The fabric cover of a hospital supply cart has a door closed by a zip down both sides and across the bottom. We want the zip covered, so that dust and splashes don't get through its teeth to the boxes.

Coordinates are on the cover's flat front: x from the middle, heights from the floor. The door's edge is at x = ±306 and 636 high, and its sides run up to 1,654. The zip rounds the bottom corners, with a radius of 34 mm on the line of that edge. The zip covers a band from 12 mm inside that edge to 18 mm outside it, and the teeth lie in the first 6 mm outside. The outer tape gets stitched to the front.

Stay inside the cover's piped border: x within ±353, height under 1,676, top corners of radius 111. Porters open the door many times a day and wipe it down. 150 a year.

The flap is one U-shaped strip that follows the zip without a joint at the bottom corners, where water would get in. It is cut flat from doubled fabric, 2 mm thick in all, so that it has enough body to lie over the teeth and not curl.

The strip is 38 mm wide. It starts 12 mm inside the door's edge, level with the zip's inner tape, and ends 26 mm outside, 8 mm beyond the outer tape. It is sewn down along the inner tape only, all the way round, 9 mm inside the door's edge. The outer side stays free, so a porter can lift it to reach the slider, and the strip lifts with the door.

Along the bottom this seam makes the free edge point down, 20 mm below the teeth, so water running down the door drips off clear of them. With the seam on the outer tape, the free edge would point up there, 12 mm above the teeth, and water would be caught behind the strip and stand on them. The model shows the cut shape, without stitches.

The slider's pull, 20 mm long, points toward the middle of the door and would lie across the seam. The zip's designer is asked to turn it outward, to lie from 2 to 22 mm outside the door's edge, under the strip's free side.

The bottom corners have radii of 22 mm inside and 60 mm outside, which keeps the width even round the bend. At the top the strip is trimmed to the border's curve, so the piping's tape can be sewn without a lump under it.

The model, in CadQuery:

```python
"""Zip flap. The strip over the zip, drawn flat: y is the height above the floor, and z points out from the cover's front.
It is sewn down along the zip's inner tape, 9 mm inside the door's edge, so that its free edge points down at the bottom."""

import cadquery as cq

TUBE_D = 32
LEG_X = 347
TUBE_R = TUBE_D / 2
HOOP_TOP = 1670
HOOP_BEND = 105
CLOTH_T = 1
HEM_Z = 490
BINDING = 10
CLOTH_HALF, CLOTH_TOP, CLOTH_BEND = LEG_X + TUBE_R + CLOTH_T, HOOP_TOP + TUBE_R + CLOTH_T, HOOP_BEND + TUBE_R + CLOTH_T
DOOR_HALF = 306
DOOR_Z = (636, 1654)
DOOR_CORNER = 34
ZIP_TAPE = 12
ZIP_W = 38
ZIP_T = 2


def slab(half, bottom, top):
    """A flat sheet, as thick as the zip, from bottom to top."""
    return cq.Workplane("XY", origin=(0, bottom, 0)).box(2 * half, top - bottom, ZIP_T, centered=(True, False, False))


def inside_binding():
    """The room that the piping's tape leaves for what is sewn on the front."""
    inset = BINDING + 1
    return slab(CLOTH_HALF - inset, HEM_Z, CLOTH_TOP - inset).edges("|Z").edges(">Y").fillet(CLOTH_BEND - inset)


def round_door(out):
    """The zip's way round the door, grown at its sides and bottom."""
    return slab(DOOR_HALF + out, DOOR_Z[0] - out, CLOTH_TOP).edges("|Z").edges("<Y").fillet(DOOR_CORNER + out)


result = (
    round_door(ZIP_W - ZIP_TAPE)
    .cut(round_door(-ZIP_TAPE))
    .intersect(inside_binding())
)
```
